A proximity switch has to report that a gripper jaw is closed or has gripped. Design the target it looks at.

Datum: the jaw's outer end and its underside. The target sits in a dovetail in the underside, open at the outer end: 4 deep, 15.5 long and 14 wide at the roof, 60° flanks. An M3 screw presses on it from one side, 2.6 from the end and 2.4 up. An M2×14 set screw, also 2.4 up, bears on the dovetail's inner end and sets the position.

The switch is inductive, M5, flush, with a range of 0.8 mm, and looks up from 0.5 mm below the target. With the jaw closed, its axis lies 4 mm in from the jaw's end. The jaw moves 6 mm outward; the signal should last for the first 2 mm and be adjustable. Oil mist. 1,500 a year.

An inductive switch gets its full range from steel, and nothing here is highly loaded. So the cam is free-cutting steel, milled from flat bar, tapped and blackened.

Its length follows from the signal. Flush with the jaw's end, a 6 mm cam has its inner edge 2 mm beyond the switch's axis. After 2 mm of stroke that edge stands over the axis, and the switch lets go.

The section is 9.4 mm wide below and 12.2 mm above, with 60° flanks, and 3.8 mm high. That leaves 0.2 mm of height in the dovetail. The side screw pushes the cam against the far flank, which wedges it up against the roof and fixes its distance from the switch. The upper part of the sides is upright, to give the screw a face to press on.

An M2 thread runs right through for the set screw. The inner corners are chamfered by 0.4 mm.

The part in FreeCAD (millimetres):

```python
"""Switching cam. Its origin is the underside of its outer end, 0.2 above the jaw's underside once clamped; x points outward."""

import FreeCAD as App
import Part
from FreeCAD import Vector
from math import radians, tan

MOUTH = 0.2  # chamfer at the mouth of a hole
JAW_EDGE = 0.4
DOVETAIL_H = 4
DOVETAIL_ANGLE = 60
CAM_SCREW_Z = 2.4
CAM_W, CAM_BASE_W, CAM_H = 12.2, 9.4, 3.8
CAM_L = 6
CAM_LIFT = DOVETAIL_H - CAM_H
CAM_TAP_D = 2


def countersink(d, place, direction):
    """A 90 degree cone of that diameter."""
    return Part.makeCone(d / 2, 0, d / 2, place, direction)


def tapped_hole(d, depth, place, direction, mouth=MOUTH):
    """A tapped hole from that place, with a chamfered mouth."""
    bore = Part.makeCylinder(d / 2, depth, place, direction)
    return bore.fuse(countersink(d + 2 * mouth, place, direction))


def cam_section():
    flank_h = (CAM_W - CAM_BASE_W) / 2 * tan(radians(DOVETAIL_ANGLE))
    points = [
        Vector(0, -CAM_BASE_W / 2, 0),
        Vector(0, CAM_BASE_W / 2, 0),
        Vector(0, CAM_W / 2, flank_h),
        Vector(0, CAM_W / 2, CAM_H),
        Vector(0, -CAM_W / 2, CAM_H),
        Vector(0, -CAM_W / 2, flank_h),
    ]
    return Part.Face(Part.makePolygon(points + points[:1]))


cam = cam_section().extrude(Vector(-CAM_L, 0, 0))

plan = [
    Vector(0, -CAM_W / 2, 0),
    Vector(0, CAM_W / 2, 0),
    Vector(-CAM_L + JAW_EDGE, CAM_W / 2, 0),
    Vector(-CAM_L, CAM_W / 2 - JAW_EDGE, 0),
    Vector(-CAM_L, -CAM_W / 2 + JAW_EDGE, 0),
    Vector(-CAM_L + JAW_EDGE, -CAM_W / 2, 0),
]
cam = cam.common(Part.Face(Part.makePolygon(plan + plan[:1])).extrude(Vector(0, 0, CAM_H)))

cam = cam.cut(tapped_hole(CAM_TAP_D, CAM_L, Vector(0, 0, CAM_SCREW_Z - CAM_LIFT), Vector(-1, 0, 0)))

result = cam.removeSplitter()
Part.show(result)
```
